Two steel straps pull side by side on an 8 mm pin in a balanced camera arm, and something has to keep them apart on it. Their eyes have plastic bushes with flanges 15 mm across, whose inner faces are 22 mm apart; the straps swing through about 117 degrees as the arm is raised. With the arm lowered, an 8 mm cable passes with its centre 15 mm below the pin's, and the pin can be trimmed 2 mm up or down. With the arm fully raised the cable bends up past the pin, and as laid its centre would come within 9 mm of the pin's, or 8 mm with the pin trimmed down. There is no grease, the side force is slight, and 150 are needed a year.

This is a spacer that touches moving plastic flanges, so it should slide dry: acetal, drilled and turned from rod in one go. The bore is 8.2 mm, loose enough to slip along the pin when the joint is put together. At 21.6 mm long it leaves 0.4 mm of play in all, so the straps stay apart without being pinched. An outside of 12 mm gives a wall of 1.9 mm and a fair ring of contact on each flange. With the arm lowered and the pin trimmed fully down it still keeps 3 mm from the cable. With the arm fully raised it does not clear: spacer and cable need 6 + 4 = 10 mm between centres and have 8, so they meet by 2 mm. The 1.9 mm wall can't give that up, so the cable must be laid with enough slack to move 3 mm away from the pin there.

CAD program (build123d, mm):

```python
"""Strap sleeve."""

from collections import namedtuple
from build123d import *

END_PLAY = 0.2
Bush = namedtuple("Bush", "bore outside length flange flange_t")
BUSH_8 = Bush(8, 10, 3, 15, 1)
SLEEVE_BORE = 8.2
SLEEVE_D = 12
STRAP_IN = 12
STRAP_SLEEVE_L = 2 * (STRAP_IN - BUSH_8.flange_t - END_PLAY)
bore = SLEEVE_BORE
outside = SLEEVE_D
length = STRAP_SLEEVE_L

with BuildPart() as part:
    with BuildSketch():
        Circle(outside / 2)
        Circle(bore / 2, mode=Mode.SUBTRACT)
    extrude(amount=length)

result = part.part
```
